This is the top shell of a rolling toy's base, and it carries the figure. Datum: floor under the toy's middle, x left, y rear, z up, in mm.
- Lower shell: meets at z 37.5, outline x ±41, y −36.5 to 38.2, with a round bulge of radius 17.5 about (0, −24), over the turret of the driven wheels, that reaches y −41.5; screw tubes with 5.2 mm mouths at (±27, −26) and (±19, 30.5).
- Figure: soles at z 58, with round sockets of 11.1 at (±15.5, −8.5), open up to z 65. A 2.3 mm screw goes up into each at y −10.1; six thin wires pass at (15.5, −6).
- Lamp domes: 63 across, centred on z 37.5, from x ±41 out to ±55, lit from inside the base. Each has two hooked keys, 22 high, that reach in through the shells' walls at y ±28 to ±31.5, hook out to ±32.8 behind them and are shut in at the seam. Its lamp board stands at x ±35 to ±36, 20 wide, with 3 mm ears at z 34.5 to 40.5 that both shells hold.
- Curved trim strips, 11 × 52, over the domes at x ±39, each with two 2.2 mm pegs at x ±36.3, y ±18.
- Front lamps: 14.6 across at x ±27, z 37.5, each with a flange 16.8 across and 1.2 thick behind the front wall.
- Speaker: 28 across, under the deck at (0, 16.5), facing up.
- Gearbox: top at z 44.8, but for two screw heads, 4.4 across, up to z 46.7 at (2.4, 5) and (−25, −18).

A child may pull the figure sideways with 20 N at z 172. We need 200,000 a year.

The pull on the figure decides the middle of this part. Two hollow posts, 11 mm across, rise from the deck at z 52 into the feet. The pull acts 120 mm above the deck, so each post takes 20 × 120 / 2 = 1,200 N mm. Over a section modulus of about 100 mm³ that is 12 MPa, and ABS bears about 40. Each post runs on under the deck to z 45.2, just over the gearbox's lid, and meets three ribs there, which pass 2 mm beside the nearer screw head.

It is one ABS moulding with 1.5 mm walls, drawn along z. A fender arches over each dome, and five ribs under it stop 0.1 mm from the dome's rim, so a knock on the dome goes into the shell. A window behind each dome lets the light through. The trim strips lie in sunk beds with holes for pegs. The speaker sits in a shallow ring under five slots, 2 mm wide.

CAD program (CadQuery, mm):

```python
"""Upper base."""

import cadquery as cq
from math import radians, sqrt, tan

WALL, RIB, PLAY = 1.5, 1.2, 0.2
DRAFT, CORE_DRAFT = 1.2, 0.6
PILOT_D = 1.9
CLEAR_D = 2.5
BOSS_D = 5
SPIGOT = 1
SEAM_Z = 37.5
DECK_Z = 52
SIDE_X = 41
FRONT_Y = -36.5
REAR_Y = 38.2
TURRET_Y = -24
BULGE_R = 17.5
POD_X, POD_R, POD_ANGLE, POD_DEPTH = 22, 7, 45, 10  # the front curls in to the bulge from POD_X
FENDER_R, CHEEK_X, LIP_X, LIP_R = 38.5, 30, 49.5, 33.3
COVE = [(-34.5, 32.2, 2.6, 1.5), (-31.5, 31.1, 0.35, 3.8), (-27, 30.1, 0.05, 5), (-15, 29.85, 0.05, 5), (0, 29.7, 0.05, 5), (15, 29.85, 0.05, 5), (27, 30.1, 0.05, 5),
        (31.5, 31.1, 0.2, 3.8), (34.5, 32.4, 2, 1)]  # (y, x of the cheek, depth under the deck, radius)
INSERT_X = 39
INSERT_W = 11
INSERT_L = 52
INSERT_BED_R = 37.7
INSERT_PEG_X, INSERT_PEG_Y, INSERT_PEG_D = 36.3, 18, 2.2
DOME_R = 31.5
LUG_H = 22
LUG_Y = 27.7
SADDLE_Y, SADDLE_X = (0, 9, -9, 18, -18), 44  # ribs under each fender, which bear on the dome's rim
LAMP_X = 27
LAMP_D = 14.6
COLLAR_D = 17.6
COLLAR_Y = -38.7
POST_X, POST_Y, POST_D = 15.5, -8.5, 11
POST_TOP_Z = 65  # each post runs 7 up into a socket in its foot
JOIST_Z, JOISTS = 45.2, ((POST_X - 4.5, 4), (POST_X, 25), (POST_X + 4.5, REAR_Y))  # ribs under the deck, (x, y of the rear end)
FOOT_SCREW_Y = POST_Y - 1.6
POST_HOLE_Y = POST_Y + 2.5
WIRE_HOLE_D = 3
COLUMN_Y = -26  # a screw column stands behind each front lamp
SHELL_SCREWS = [(LAMP_X, COLUMN_Y), (-LAMP_X, COLUMN_Y), (19, 30.5), (-19, 30.5)]
WEB_Z = 42
WEB_LEAD_D = 11.4
WINDOW_W, WINDOW_TOP_Z = 20, 58  # the opening behind each dome
SPEAKER_D = 28
SPEAKER_Y = 16.5
SPEAKER_Z = DECK_Z - WALL - 0.5
LIGHT_X = 36
LIGHT_W = 20
LIGHT_T = 1
LIGHT_EAR = 3
UP, DOWN, FORE, AFT, LEFT = cq.Vector(0, 0, 1), cq.Vector(0, 0, -1), cq.Vector(0, -1, 0), cq.Vector(0, 1, 0), cq.Vector(1, 0, 0)
SIDES = (1, -1)


def slope(angle):
    return tan(radians(angle))


def facing(at, way):
    """A work plane at a point; its x is the product's x, or y where it faces along x."""
    return cq.Plane(origin=at, xDir=AFT if abs(way.x) > 0.5 else LEFT, normal=way)


def boss(places, way, d, length, draft=CORE_DRAFT):
    """Round features, d across at each place, that narrow along way (or widen, with a negative draft)."""
    if draft:
        form = cq.Solid.makeCone(d / 2, d / 2 - length * slope(draft), length)
    else:
        form = cq.Solid.makeCylinder(d / 2, length)
    bosses = cq.Workplane()
    for at in places:
        bosses = bosses.union(form.moved(cq.Location(facing(at, way))))
    return bosses


def rib(places, way, width, height, length, draft=CORE_DRAFT, radius=0):
    """Rectangular features that narrow along way."""
    outline = cq.Sketch().rect(width, height)
    if radius:
        outline = outline.vertices().fillet(radius)
    ribs = cq.Workplane()
    for at in places:
        ribs = ribs.union(cq.Workplane(facing(at, way)).placeSketch(outline).extrude(length, taper=draft))
    return ribs


def base_plan(inset=0.0):
    """The base's outline at the seam, without the bulge."""
    side, front, pod = SIDE_X - inset, FRONT_Y + inset, POD_X - (POD_R - inset) * slope(POD_ANGLE / 2)
    half = [(pod - POD_DEPTH / slope(POD_ANGLE), front + POD_DEPTH), (pod, front), (side, front), (side, REAR_Y - inset)]
    points = half + [(-x, y) for x, y in half[::-1]]
    plan = cq.Face.makeFromWires(cq.Wire.makePolygon([cq.Vector(x, y, SEAM_Z) for x, y in points], close=True))
    return plan.fillet2D(POD_R - inset, [v for v in plan.Vertices() if abs(v.X) < POD_X])


def key_slots():
    places = [(s * (SIDE_X - WALL / 2), t * (LUG_Y + 2.4), SEAM_Z - 1) for s in SIDES for t in SIDES]
    slots = rib(places, UP, WALL + 1.2, 5.2, (LUG_H + PLAY) / 2 + 1)
    return slots.intersect(boss([(-LIP_X, 0, SEAM_Z)], LEFT, 2 * (DOME_R + PLAY), 2 * LIP_X, 0))


def lamp_collars():
    collars = boss([(s * LAMP_X, FRONT_Y + 3, SEAM_Z) for s in SIDES], FORE, COLLAR_D + 0.4, FRONT_Y + 3 - COLLAR_Y, 2)
    above = cq.Workplane("XY", origin=(0, 0, SEAM_Z)).box(100, 100, 20, centered=(True, True, False))
    return collars.faces("<Y").edges().chamfer(0.4).intersect(above)


def light_ribs(length):
    """Two ribs behind each dome, whose notches take the ears of its board."""
    places = [(s * (LIGHT_X + 1.2), t * (LIGHT_W / 2 + 1.4), SEAM_Z + length) for s in SIDES for t in SIDES]
    return rib(places, DOWN, 7.6, RIB + 2 * length * slope(CORE_DRAFT), length)


def light_notches():
    return (
        cq.Workplane("XY", origin=(0, 0, SEAM_Z))
        .pushPoints([(s * (LIGHT_X - LIGHT_T / 2), 0) for s in SIDES])
        .box(LIGHT_T + PLAY, LIGHT_W + 2 * LIGHT_EAR + 1, 2 * LIGHT_EAR + PLAY)
    )


def fender(inset=0.0):
    """The left fender's hump, with its lip; inset, the room under it."""
    r, cheek = FENDER_R - inset * 4 / 3, CHEEK_X + inset
    return (
        cq.Workplane("XY", origin=(0, 0, SEAM_Z))
        .moveTo(LIP_X - inset * 0.9, LIP_R + 0.9 - inset * 0.4)
        .lineTo(LIP_X - inset * 0.9, 0)
        .lineTo(cheek - 0.9, 0)
        .lineTo(cheek, r - 4.4 + inset)
        .threePointArc((cheek + 1.1 - inset * 0.3, r - 1.6 + inset * 0.3), (CHEEK_X + 4, r - 0.25))
        .threePointArc((INSERT_X - 0.5, r), (LIP_X - 5.5, r - 0.4))
        .threePointArc((LIP_X - 2.2 - inset * 0.45, r - 1.7 + inset * 0.35), (LIP_X - inset * 0.9, LIP_R + 0.9 - inset * 0.4))
        .close()
        .revolve(180, (0, 0, 0), (1, 0, 0))
    )


def deck(inset=0.0):
    """The deck with the bulge over the turret, inset from its skin."""
    top, r = DECK_Z - inset, BULGE_R - inset
    form = (
        cq.Workplane(obj=cq.Solid.extrudeLinear(base_plan(inset), UP * (top - SEAM_Z), DRAFT))
        .faces(">Z")
        .edges()
        .filter(lambda e: e.Center().y < TURRET_Y)
        .fillet(6 - inset)
    )
    side = (
        cq.Workplane("YZ", origin=(-CHEEK_X - 3, 0, 0))
        .polyline([(FRONT_Y - 1, SEAM_Z), (REAR_Y - inset, SEAM_Z), (REAR_Y - inset - 2.6, top), (FRONT_Y - 1, top)])
        .close()
        .extrude(2 * (CHEEK_X + 3))
        .edges("|X")
        .edges(">>Y[-2]")
        .fillet(4.5 - inset)
    )
    nose = (
        cq.Workplane("YZ", origin=(0, TURRET_Y, 0))
        .polyline([(0, SEAM_Z), (r, SEAM_Z), (r - 0.25, 46.5 - inset * 0.4), (r - 5.2 + inset * 0.6, top - 0.04), (0, top - 0.04)])
        .close()
        .revolve(360, (0, 0, 0), (0, 1, 0))
        .edges("%CIRCLE")
        .edges("not <Z")
        .fillet(3 - inset)
    )
    return form.intersect(side).union(nose)


def cove():
    """The blend from the deck up into the left fender's cheek; it runs out over the deck's front and rear edges."""
    sections = []
    for y, x, sunk, r in COVE:
        floor = DECK_Z - sunk
        toe, top = cq.Vector(x - r, y, floor), cq.Vector(x, y, floor + r)
        middle = cq.Vector(x - r + r * sqrt(0.5), y, floor + r - r * sqrt(0.5))
        buried = cq.Wire.makePolygon([top, top + cq.Vector(0.8, 0, -0.4), cq.Vector(x + 0.8, y, floor - 0.8), toe + DOWN * 0.8, toe])
        sections.append(cq.Wire.assembleEdges([cq.Edge.makeThreePointArc(toe, middle, top), *buried.Edges()]))
    return cq.Solid.makeLoft(sections)


ceiling, posts, blend = DECK_Z - WALL, [(s * POST_X, POST_Y) for s in SIDES], cove()

shell = fender().mirror("YZ", union=True).union(deck())
shell = shell.union(blend).union(blend.mirror("YZ")).union(lamp_collars())

pillars = boss([(x, y, POST_TOP_Z) for x, y in posts], DOWN, POST_D, POST_TOP_Z - ceiling, -CORE_DRAFT)
shell = shell.union(pillars.faces(">Z").edges().chamfer(0.4))

# stud between the feet
stud = boss([(0, POST_Y, ceiling)], UP, 10.5, 5.8, 3)
shell = shell.union(stud.faces(">Z").edges().fillet(2))

# saddle over the dome's rim
saddle = rib([((SIDE_X - 1 + SADDLE_X) / 2, y, SEAM_Z + FENDER_R) for y in SADDLE_Y], DOWN, SADDLE_X - SIDE_X + 1, RIB + 0.2, FENDER_R / 2)
saddle = saddle.cut(boss([(CHEEK_X, 0, SEAM_Z)], LEFT, 2 * DOME_R + PLAY, LIP_X - CHEEK_X, 0))

# the room inside, less its walls, bosses and ribs
room = (
    fender(WALL)
    .union(boss([(SIDE_X - WALL, 0, SEAM_Z)], LEFT, 2 * LIP_R, 12, 0))
    .cut(rib([(SIDE_X - WALL / 2 - 0.2, 0, SEAM_Z + 40)], DOWN, 2.1, 80, 40))  # wall behind the dome
    .cut(saddle)
    .mirror("YZ", union=True)
    .union(deck(WALL))
    .cut(boss([(x, y, SEAM_Z) for x, y in SHELL_SCREWS], UP, BOSS_D, DECK_Z - SEAM_Z, -CORE_DRAFT))
    .cut(rib([(s * LAMP_X, (FRONT_Y + COLUMN_Y) / 2, DECK_Z) for s in SIDES], DOWN, RIB + 0.15, COLUMN_Y - FRONT_Y, DECK_Z - WEB_Z))  # webs behind the lamps' flanges
    .cut(light_ribs(38))
    .cut(boss([(x, y, DECK_Z) for x, y in posts], DOWN, POST_D + 0.3, DECK_Z - JOIST_Z))  # each post runs on under the deck, into three ribs
)
for x, end in JOISTS:
    room = room.cut(rib([(s * x, (end + FRONT_Y - 2) / 2, DECK_Z) for s in SIDES], DOWN, RIB + 0.15, end - FRONT_Y + 2, DECK_Z - JOIST_Z))
room = room.cut(boss([(0, SPEAKER_Y, SPEAKER_Z - 1.1)], UP, SPEAKER_D + 2.6, 3, -2))  # nest of the speaker
shell = shell.cut(room)

shell = shell.cut(boss([(0, SPEAKER_Y, SPEAKER_Z - 1.1)], UP, SPEAKER_D + 0.3, 1.1, 2))
shell = shell.cut(boss([(0, SPEAKER_Y, SPEAKER_Z)], UP, SPEAKER_D - 4, ceiling - SPEAKER_Z, 2))
for y, length in ((0, 21), (4, 19), (-4, 19), (8, 13), (-8, 13)):  # sound slots
    shell = shell.cut(rib([(0, SPEAKER_Y + y, DECK_Z + 0.5)], DOWN, length, 2, 2.5, DRAFT, 0.9))

shell = (
    shell.cut(boss([(x, y, JOIST_Z) for x, y in posts], UP, POST_D - 2.6, POST_TOP_Z - WALL - JOIST_Z))
    .cut(boss([(0, POST_Y, ceiling - 0.5)], UP, 7.4, 4.7, 3))
    .cut(boss([(x, FOOT_SCREW_Y, POST_TOP_Z) for x, _ in posts], DOWN, CLEAR_D, 2, 0))
    .cut(boss([(POST_X, POST_HOLE_Y, POST_TOP_Z)], DOWN, WIRE_HOLE_D - 0.4, 2, 0))
)

# beds of the fender inserts
beds = rib([(s * INSERT_X, 0, SEAM_Z + FENDER_R + 1) for s in SIDES], DOWN, INSERT_W + 0.6, INSERT_L + 0.6, 15, radius=2.7)
beds = beds.cut(boss([(-LIP_X, 0, SEAM_Z)], LEFT, 2 * INSERT_BED_R, 2 * LIP_X, 0))
shell = (
    shell.cut(beds)
    .cut(boss([(s * INSERT_PEG_X, t * INSERT_PEG_Y, SEAM_Z + FENDER_R) for s in SIDES for t in SIDES], DOWN, INSERT_PEG_D + 0.1, 8, 0))
    .cut(rib([(s * INSERT_PEG_X, 0, SEAM_Z + FENDER_R + 1) for s in SIDES], DOWN, 3, 17, 5, DRAFT, 1))  # stray light for the inserts
    .cut(rib([(s * (SIDE_X - WALL / 2), 0, SEAM_Z - 1) for s in SIDES], UP, 3, WINDOW_W, WINDOW_TOP_Z - SEAM_Z + 1))
)

# blind holes for the tapping screws, with a lead-in
screws = [(x, y, SEAM_Z - SPIGOT) for x, y in SHELL_SCREWS]
shell = (
    shell.union(boss([(x, y, SEAM_Z) for x, y in SHELL_SCREWS], DOWN, BOSS_D, SPIGOT, 6))
    .cut(boss(screws, UP, PILOT_D, 13))
    .cut(boss(screws, UP, PILOT_D + 0.5, 0.4, 40))
)

# what the two shells close round: the front lamps and the domes' keys
shell = (
    shell.cut(boss([(s * LAMP_X, COLLAR_Y - 1, SEAM_Z) for s in SIDES], AFT, LAMP_D + PLAY, FRONT_Y + WALL - COLLAR_Y + 1.4, 0))
    .cut(boss([(s * LAMP_X, FRONT_Y + WALL + 0.2, SEAM_Z) for s in SIDES], AFT, COLLAR_D - 0.6, 1.4, 0))
    .cut(key_slots())
    .cut(boss([(s * LAMP_X, FRONT_Y + WALL + 1.5, SEAM_Z) for s in SIDES], AFT, WEB_LEAD_D, WALL, 45))  # each web's lead-in for the flange
    .cut(light_notches())
)

result = shell
```
